In a microscope's focus drive, this part joins the right coarse knob to a reduction gear and rubs on the brake that holds the stage up.

- Datum: the brake disc's outer face on the axis, outward positive. Sizes in mm.
- Disc: 42 across, hole 18.3, doesn't turn. A spring presses it outward with 97 to 158 N.
- At 97 N and a friction of 0.15, hold at least 250 N mm.
- Fixed journal, 13.96 across, from 0 to +9. A 14 x 20 shim at +6 and an 18 mm circlip behind it, ending at +7.5, take the thrust.
- The knob seats at +9, by three M3 screws reaching 5 deep, at radius 17 and 60°, 180°, 300°.
- A 3 mm gear pin stands out at radius 14, 0°, loaded with 91 N at +10.5.
- A 22.7 mm gear turns at +9.2.
- The knob is 54.5 across inside.
- Forced knob: 1 N m.
- 4,000 a year.

The brake's holding torque shapes the inner face. If the disc rubbed right down to its hole, the mean radius would be about 15 mm and the brake would hold only 0.15 x 97 x 15 = 218 N mm. I set the face back 0.5 mm inside a diameter of 33 mm. The disc then rubs from 33 to 42 mm, at a mean radius of 18.75 mm, and holds 273 N mm.

A 14 mm bore runs on the journal over 5.5 mm. A pocket 22 mm across and 3 mm deep takes shim and circlip below the outer face, so the gear passes over them.

The body is 44 mm across and 9 mm thick. That gives the gear pin 8 mm of press fit, with a mean pressure of 91 / (3 x 8) = 3.8 MPa. The load acts 5.5 mm outside the middle of the fit, so the pressure at the hole's mouth rises to 3.8 x (1 + 6 x 5.5 / 8) = 19 MPa, still far below the 275 MPa or so at which 6061-T6 yields. The three M3 threads are blind, so no screw can reach the brake. At 1 N m each screw carries 1,000 / (3 x 17) = 20 N.

With such loads aluminium is enough: 6061-T6, turned, drilled and anodised.

The part in build123d (millimetres):

```python
"""Gear carrier. Z points outward along the knob's axis; the brief's datum, the brake disc's outer face, is at z = 36 (HUB_IN)."""

from math import cos, radians, sin
from build123d import *

DOWN = (0, 0, -1)
CUT = Mode.SUBTRACT
MODULE = 0.5
PITCH = {2: 0.4, 2.5: 0.45, 3: 0.5, 4: 0.7, 5: 0.8}


def polar(r, angle, *z):
    return (r * cos(radians(angle)), r * sin(radians(angle)), *z)


def holes(d, depth, along, places, **more):
    return [dict(at=at, along=along, d=d, depth=depth, **more) for at in places]


def tapped(size, depth, along, places):
    return holes(size - PITCH[size], depth + 3 * PITCH[size], along, places, tap=size, tap_depth=depth)


def reamed(d, depth, along, places):
    return holes(d - 0.2, depth, along, places, ream=d)


SMALL = 12
LARGE = 44
GEAR_SPAN = MODULE * (SMALL + LARGE) / 2
HUB_IN = 36
HUB_OUT = 45
JOURNAL = 14
SHIM_AT = 42
KNOB_TAPS = tapped(3, 5.8, DOWN, [polar(17, a, HUB_OUT) for a in (60, 180, 300)])
PIN_SEAT = reamed(3, 10, DOWN, [(GEAR_SPAN, 0, HUB_OUT)])


def turned(*outline, mode=Mode.ADD):
    """Revolves an outline of (diameter, z) about Z; a third number rounds that corner."""
    with BuildSketch(Plane.XZ) as section:
        figure([(d / 2, *rest) for d, *rest in outline])
    revolve(section.sketch, Axis.Z, mode=mode)


def figure(corners):
    """A polygon in the open sketch; a third number rounds that corner."""
    with BuildSketch() as flat:
        Polygon(*[c[:2] for c in corners], align=None)
        for x, y, r in (c for c in corners if len(c) == 3):
            fillet(flat.vertices().sort_by_distance((x, y, 0))[0], r)
    add(flat.sketch)


def drill(table):
    """Cuts a table of holes, with their points, threads, countersinks and counterbores."""
    cutters = []
    for h in table:
        d, depth = h.get("ream", h["d"]), h["depth"]
        mouth = [(d, -1)]
        if "tap" in h or "seat" in h:
            wide, deep = h.get("seat") or (h["tap"], h["tap_depth"])
            mouth = [(wide, -1), (wide, deep), (d, deep)]
        if "countersink" in h:
            mouth = [(h["countersink"], -1), (h["countersink"], 0), (d, (h["countersink"] - d) / 2)]
        with BuildPart() as cutter:
            turned((0, -1), *mouth, (d, depth), (0, depth + 0.3 * d))
        cutters.append(Plane(h["at"], z_dir=h["along"]).location * cutter.part)
    add(cutters, mode=CUT)


with BuildPart() as p:
    turned((JOURNAL, HUB_IN + 0.5), (33, HUB_IN + 0.5), (33, HUB_IN), (44, HUB_IN), (44, HUB_OUT), (22, HUB_OUT), (22, SHIM_AT), (JOURNAL, SHIM_AT))
    drill(KNOB_TAPS + PIN_SEAT)

result = p.part
```
